Each of a rotary table's three spindles has an air brake, in which a ring piston pinches a disc. This part closes the cylinder and guides the piston.

Depths run inward from the two tilt castings' back face; the platter's lies 8 mm further out.
- Casting: 150 mm bore, 14 mm deep, widened to 166 mm for the first 6.5 mm. The step has twelve M4 threads on 158 mm, 12 mm deep.
- Piston: 58 mm bore, 0.7 mm stroke. Vented, its back stops at 12.5 mm and its seat for the spring disc lies at 21 mm.
- Spring disc: flat, with twelve 4.5 mm holes on 50 mm; bent 0.5 mm, it holds the vented piston back.
- Spindle: a 40 mm tail passes through, sealed by a 40 × 62 × 7 lip seal.
- Air: M5 fitting or plug in the back, at 42 mm radius; 6 to 8 bar, 10.3 bar at worst.
- On the tilt castings a gasketed sheet wall lies on the back, held by six M4 screws on 118 mm.
- Coolant outside.
- 600 a year.

At 10.3 bar the air pushes the cover out with π/4 × (150² − 58²) × 1.03 = 15.5 kN, or 1.3 kN on each of twelve M4 screws. It is turned from C45, with hub and spigot cut in one chucking so that the piston runs true to its cylinder.

- The 149.9 mm spigot carries an O-ring. The piston slides on a 57.9 mm hub.
- A 64 mm step stands 0.5 mm proud of the inner face. The piston stops on it, so air from the port reaches the rest of its back at once.
- The hub ends at 20.5 mm depth, 0.5 mm short of the piston's spring seat, which preloads the disc.
- The 4 mm rim lies 2.5 mm below the back, so the 2.2 mm screw heads stay clear of the sheet wall.
- The wall's threads are 8 mm deep in 12 mm of steel, and blind, so no air escapes through them.

The part in build123d (millimetres):

```python
"""Brake cover. Its back, level with the tilt castings' back face, lies at z = -102; depths run toward +z."""

from build123d import *

COVER_FIT = 0.1
EDGE = 0.5  # broken edges
LEAD_IN = 1
CLEAR = {3: 3.4, 4: 4.5, 5: 5.5, 6: 6.6, 8: 9, 10: 11, 12: 13, 20: 20.3, 32: 32.3}  # screws and glands
SINK = {4: (8, 4.5), 5: (9.5, 5.5), 6: (11, 6.5), 8: (13.5, 8.5), 10: (18, 11)}  # counterbores: across, deep
GROOVE_W = 2.7
GROOVE_DEEP = 1.55
HOUSING_T = 102
TAIL_SEAL = (40, 62, 7)
TAIL_D = 40
BRAKE_BORE = 148
BRAKE_HUB = 58
PISTON_FRONT = 81
PISTON_BACK = 89.5
PISTON_PLAY = 0.1
SPRING_INNER_PCD = 50
SPRING_SCREWS = 12
COVER_FRONT, COVER_SEAT, COVER_RIM, COVER_D, COVER_PCD, COVER_RING_AT = 90, 95.5, 4, 165, 158, 93
COVER_BORE = 150
AIR_PORT_R = 42
PISTON_STOP = 64
SPRING_PRELOAD = 0.5
HUB_FACE = PISTON_FRONT + SPRING_PRELOAD  # so that the spring disc holds the vented piston on its stop
WINDOW_PCD, WINDOW_SCREWS = 118, 6  # they clamp the sheet wall and its gasket to the cover
DOWN = (Align.CENTER, Align.CENTER, Align.MAX)


def facing(at, normal, x_dir=None):
    """A place whose z points along normal."""
    return Plane(origin=at, z_dir=normal, x_dir=x_dir).location


def ring_of(pcd, count, z=0, start=0):
    return [Rot(0, 0, start + 360 * k / count) * Pos(pcd / 2, 0, z) for k in range(count)]


def flipped(places):
    return [p * Rot(180, 0, 0) for p in places]


def drill(places, d, depth):
    """Holes that go in against each place's z."""
    with Locations(*places):
        Cylinder(d / 2, depth, align=DOWN, mode=Mode.SUBTRACT)


def screw_holes(seats, d, through, sunk=0):
    """Clearance holes under the heads' seats, and counterbores over them."""
    drill(seats, CLEAR[d], through)
    if sunk:
        drill(flipped(seats), SINK[d][0], sunk)


def outline(points, plane=Plane.XY, radius=0):
    """A polygon; a third number rounds that corner, and radius all of them."""
    spots = [tuple(p)[:2] for p in points]
    with BuildSketch(plane, mode=Mode.PRIVATE) as sketch:
        turning = sum(a[0] * b[1] - a[1] * b[0] for a, b in zip(spots, [*spots[1:], spots[0]]))
        Polygon(*(spots if turning > 0 else spots[::-1]), align=None)
        if radius:
            fillet(sketch.vertices(), radius)
        for u, v, corner in (p for p in points if len(p) > 2):
            fillet(sketch.vertices().sort_by_distance((u, v))[0], corner)
    return sketch.sketch


def corners(u0, u1, v0, v1):
    return [(u0, v0), (u1, v0), (u1, v1), (u0, v1)]


def turned(points, mode=Mode.ADD, at=Location()):
    """Revolves a section of (diameter, z) about z; a third number chamfers that corner."""
    spots, section = [Vector(p[0] / 2, p[1]) for p in points], []
    for k, p in enumerate(points):
        neighbours = (spots[k - 1], spots[(k + 1) % len(spots)])
        section += [spots[k] + (n - spots[k]).normalized() * p[2] for n in neighbours] if len(p) > 2 else [spots[k]]
    revolve(at * outline([(p.X, p.Y) for p in section], Plane.XZ), Axis.Z.located(at), mode=mode)


def ring_groove(d0, d1, z0, z1):
    turned(corners(d0, d1, z0, z1), Mode.SUBTRACT)


def radial_groove(d, z, inward=1, deep=GROOVE_DEEP):
    """O-ring groove that seals against diameter d."""
    ring_groove(d - inward * 2 * deep, d, z - GROOVE_W / 2, z + GROOVE_W / 2)


COVER_SEATS = flipped(ring_of(COVER_PCD, 12, -COVER_SEAT - COVER_RIM, 15))
AIR_PORT = facing((AIR_PORT_R, 0, -HOUSING_T), (0, 0, -1), (0, -1, 0))
END_SIDE = facing((0, 0, -HOUSING_T), (0, 0, -1), (0, 1, 0))  # x across, y height
WINDOW_HOLES = [(p.position.X, p.position.Y) for p in ring_of(WINDOW_PCD, WINDOW_SCREWS, 0, 90)]  # on the end side, the top one first


def on(side, points, z=0):
    return [side * Pos(x, y, z) for x, y in points]


COVER_TAPS = [(ring_of(SPRING_INNER_PCD, SPRING_SCREWS, -HUB_FACE), 4, 9), ([AIR_PORT], 5, HOUSING_T - COVER_FRONT), (on(END_SIDE, WINDOW_HOLES), 4, 8)]

hub, spigot, seal_floor = BRAKE_HUB - PISTON_PLAY, COVER_BORE - COVER_FIT, TAIL_SEAL[2] + EDGE - HOUSING_T
with BuildPart() as cover:
    turned([(TAIL_D + 1, -HUB_FACE), (hub, -HUB_FACE, LEAD_IN), (hub, -PISTON_BACK), (PISTON_STOP, -PISTON_BACK), (PISTON_STOP, -COVER_FRONT),
            (spigot, -COVER_FRONT, EDGE), (spigot, -COVER_SEAT), (COVER_D, -COVER_SEAT), (COVER_D, -COVER_SEAT - COVER_RIM), (BRAKE_BORE, -COVER_SEAT - COVER_RIM),
            (BRAKE_BORE, -HOUSING_T, EDGE), (TAIL_SEAL[1], -HOUSING_T, EDGE), (TAIL_SEAL[1], seal_floor), (TAIL_D + 1, seal_floor)])
    radial_groove(COVER_BORE, -COVER_RING_AT)
    screw_holes(COVER_SEATS, 4, COVER_RIM)
    for tap in COVER_TAPS:
        drill(*tap)

result = cover.part
```
